- Shields the window of a safety laser scanner at a vehicle's corner from things that fall or are knocked against it from above.
- Datum: the flat steel mounting plate, 6 thick, behind the scanner; z above the floor, y outward.
- Scanner: 70 wide, reaching y = 99. Its body spans z = 200 to 236, and the round window, 62 across, goes up to z = 269.
- The scan leaves the window level, over 270 degrees. Nothing may stand in it there.
- The scanner's two M5 screws enter from behind at x = ±22, z = 218. Its leads leave at x = 0, z = 218, through a 16 mm hole.
- The scanner may stand up to 4 mm off the plate.
- Knocks: 100 N downward at the front edge.
- 40 a year.

Only a roof is wanted, since any cheek or post at the front would blind the scanner. The simplest roof is an angle held between scanner and mounting plate, so the scanner's own two screws fix it and no extra holes are needed.

It is 3 mm DC01, laser-cut and bent once, 70 wide like the scanner. The back reaches from z = 200 to 277. It carries two 5.5 mm screw holes and a 16 mm hole for the leads. The roof runs out to y = 99, flush with the scanner's front, and its underside clears the window by 5 mm.

At 100 N on the front edge, the lever to the back is 96 mm and the section modulus is 70 x 3² / 6 = 105 mm³, so the bend sees 91 MPa and springs back. The tumbler breaks the edges, which stand where hands pass.

The part in CadQuery (millimetres):

```python
"""Scanner hood. Here y is the height above the floor, and z runs outward from the mounting plate."""

import cadquery as cq

SKIN = 3
SCANNER_Z, SCANNER_W, SCANNER_OUT, HOOD_Z = (200, 236, 269), 70, 99, 277
SCANNER_SCREWS, SCANNER_LEAD = [(-22, 218), (22, 218)], (0, 218)
CLEARANCE = {3: 3.4, 4: 4.5, 5: 5.5, 6: 6.6, 8: 9, 10: 11, 12: 13.5, 14: 15.5, 16: 17.5}  # ISO 273

# The sheet is bent to an inside radius of one thickness.
hood = (
    cq.Workplane("YZ")
    .polyline([
        (SCANNER_Z[0], 0),
        (HOOD_Z, 0),
        (HOOD_Z, SCANNER_OUT),
        (HOOD_Z - SKIN, SCANNER_OUT),
        (HOOD_Z - SKIN, SKIN),
        (SCANNER_Z[0], SKIN),
    ])
    .close()
    .extrude(SCANNER_W / 2, both=True)
    .edges(cq.selectors.NearestToPointSelector((0, HOOD_Z, 0)))
    .fillet(2 * SKIN)
    .edges(cq.selectors.NearestToPointSelector((0, HOOD_Z - SKIN, SKIN)))
    .fillet(SKIN)
)

hood = (
    hood.copyWorkplane(cq.Workplane("XY", origin=(0, 0, SKIN)))
    .pushPoints(SCANNER_SCREWS)
    .hole(CLEARANCE[5])
    .pushPoints([SCANNER_LEAD])
    .hole(16)
)

result = hood
```
